- Base plate of a removable tow-ball adapter. It sits on a flat steel tongue and is slid on lengthwise by hand.
- Datum: the tongue's top face, under the ball's axis.
- Tongue: 70 mm wide, 6 thick, with a 12 mm hole on the axis. The hole opens into the tower's tube below, which is closed at its foot.
- A 50 mm tube carrying the ball is welded upright on the axis.
- Upright cheek plates, 98 mm wide, are welded across both ends, 70 mm apart. They hook round the tongue and take the uplift and side guidance.
- Ball centre 105 mm above the datum: 3 kN down, 1.2 kN lengthwise either way.
- Water must be able to leave the tube.
- Handled with bare hands, outdoors.
- 1,500 a year.

The lengthwise pull tips the adapter: 1,200 × 0.105 = 126 Nm over 70 mm lifts one end with 1.8 kN. Between the tube's edge and the cheek there are 10 mm of plate, so it bends with 18 Nm. In 5 mm sheet over the 80 mm flat that is about 54 MPa, comfortable for S235.

It is one laser-cut blank with both side edges turned under by 135 degrees, at an inside radius equal to the thickness. The turned edges stiffen the plate lengthwise and give hands a round edge to grip. They pass outside the tongue without touching it, since the cheeks do the guiding; a bent edge would be too rough a guide.

Finished, it is 100 mm wide and 70 long. A 12 mm hole in the middle drains the tube, also of plating fluid after welding. On the tongue it meets the tongue's hole, which only leads into the tower's closed tube, so the adapter has to come off to drain freely.

The part in CadQuery (millimetres):

```python
"""Adapter shoe."""

import math

import cadquery as cq

TONGUE_HOLE = 12
ADAPTER_L = 70
ADAPTER_W = 100
ADAPTER_T = 5
ADAPTER_CURL, ADAPTER_LEG = 135, 10
ADAPTER_FLAT = ADAPTER_W - 4 * ADAPTER_T

# the curl turns about (ADAPTER_FLAT / 2, -ADAPTER_T) and ends at this angle
end = math.radians(90 - ADAPTER_CURL)
curl_outer = (
    ADAPTER_FLAT / 2 + 2 * ADAPTER_T * math.cos(end),
    -ADAPTER_T + 2 * ADAPTER_T * math.sin(end),
)

shoe = (
    cq.Workplane("YZ")
    .moveTo(0, ADAPTER_T)
    .lineTo(ADAPTER_FLAT / 2, ADAPTER_T)
    .tangentArcPoint(curl_outer, relative=False)
    .polarLine(ADAPTER_LEG, -ADAPTER_CURL)
    .polarLine(ADAPTER_T, 270 - ADAPTER_CURL)
    .polarLine(ADAPTER_LEG, 180 - ADAPTER_CURL)
    .tangentArcPoint((ADAPTER_FLAT / 2, 0), relative=False)
    .lineTo(0, 0)
    .close()
    .extrude(ADAPTER_L / 2, both=True)
    .mirror("XZ", union=True)
)
vent = cq.Workplane("XY").circle(TONGUE_HOLE / 2).extrude(ADAPTER_T)
shoe = shoe.cut(vent)  # vent and drain

result = shoe
```
